Where the lead leaves a small servo it needs a boot that guides it, keeps tugs off the solder joints and steadies the circuit board inside.

Datum: outer end face of the case, centre of the lead opening. The opening is 5.6 wide and 2.8 high through a 1.5 mm wall, and is split between two case halves that close on the boot. The lead is three Ø1.4 cores side by side.

Inside, the board's tongue is 4.6 wide and 0.8 thick. Its top lies 2.3 below the datum, its underside rests on a ledge, and its end stops 0.3 short of the wall. The board's shoulders start 1.15 from the wall and meet the tongue in 0.5 radii. The boot must hold the tongue down and square.

Outside, stay within 6.75 mm, the reach of the mounting ears. Air is −20 to 60 °C and dusty. We need 10,000 a year.

Gripping, bending and pressing on a board all want a soft piece, so the boot is moulded in TPE. The mould parts on the lead's plane, and a slide forms the 4.2 × 1.4 mm way for the cores.

The neck is 5.9 × 3.1 mm, 0.3 larger than the opening each way, so the closing halves squeeze it onto the lead. A 6.8 × 3.8 flange outside and a 6.8 × 4.8 collar inside trap it on the wall; a tug on the boot ends at the collar. The squeeze alone would let the cores slip under a hard tug, so the lead is also glued in the boot.

The collar is 1 mm thick, which clears the board's straight shoulders by 0.15. Only the inner corners of its fork overlap the radii beside the tongue, by 0.11 mm, and the soft TPE gives there. It hangs 0.5 mm low and ends in a fork round the tongue. The fork's roof lies 0.2 mm below the tongue's top face, so it presses the board on its ledge, and its prongs keep the board square.

Outside, the nose tapers to 5.2 × 3.0 mm at 5.3 mm, within the ears' reach. The gate is on the hidden collar.

The model, in build123d:

```python
"""Cable boot."""

from build123d import *

LEDGE_Z = 1.2
END_WALL = 1.5
BOARD_T = 0.8
BOARD_TOP_Z = LEDGE_Z + BOARD_T
TONGUE_W = 4.6
BOOT_Z = 4.3
BOOT_FLANGE, BOOT_FLANGE_T, BOOT_BLEND = (6.8, 3.8, 0.8), 0.8, 0.6  # width, height, corner
BOOT_ROOT, BOOT_TIP, BOOT_L = (5.7, 3.1, 0.6), (5.2, 3.0, 1.4), 5.3
NOTCH_W, NOTCH_H, BOOT_SQUEEZE = 5.6, 2.8, 0.3  # the case halves squeeze the neck onto the lead
BOOT_COLLAR, BOOT_COLLAR_T = (6.8, 4.8, 0.4), 1
BOOT_COLLAR_DROP, FORK_SQUEEZE = 0.5, 0.2  # the collar ends in a fork, which sets the board square and presses its tongue on the ledge
CORE_D = 1.4
bore = True

with BuildPart() as boot:
    # flange, the blend from it into the nose, and the nose
    for x, section in ((0, BOOT_FLANGE), (BOOT_FLANGE_T, BOOT_FLANGE), (BOOT_FLANGE_T + BOOT_BLEND, BOOT_ROOT), (BOOT_L, BOOT_TIP)):
        with BuildSketch(Plane.YZ.offset(x)):
            RectangleRounded(*section)
    loft(ruled=True)
    fillet(boot.edges().filter_by_position(Axis.X, BOOT_FLANGE_T - 0.01, BOOT_FLANGE_T + 0.01), BOOT_BLEND)
    # neck, and the collar with its fork
    with BuildSketch(Plane.YZ):
        Rectangle(NOTCH_W + BOOT_SQUEEZE, NOTCH_H + BOOT_SQUEEZE)
    extrude(amount=-END_WALL)
    with BuildSketch(Plane.YZ.offset(-END_WALL)):
        with Locations((0, -BOOT_COLLAR_DROP)):
            RectangleRounded(*BOOT_COLLAR)
        with Locations((0, BOARD_TOP_Z - FORK_SQUEEZE - BOOT_Z)):
            Rectangle(TONGUE_W, BOARD_T, align=(Align.CENTER, Align.MAX), mode=Mode.SUBTRACT)
    extrude(amount=-BOOT_COLLAR_T)
    if bore:
        with BuildSketch(Plane.YZ):
            SlotOverall(3 * CORE_D, CORE_D)
        extrude(amount=BOOT_L, both=True, mode=Mode.SUBTRACT)

result = boot.part
```
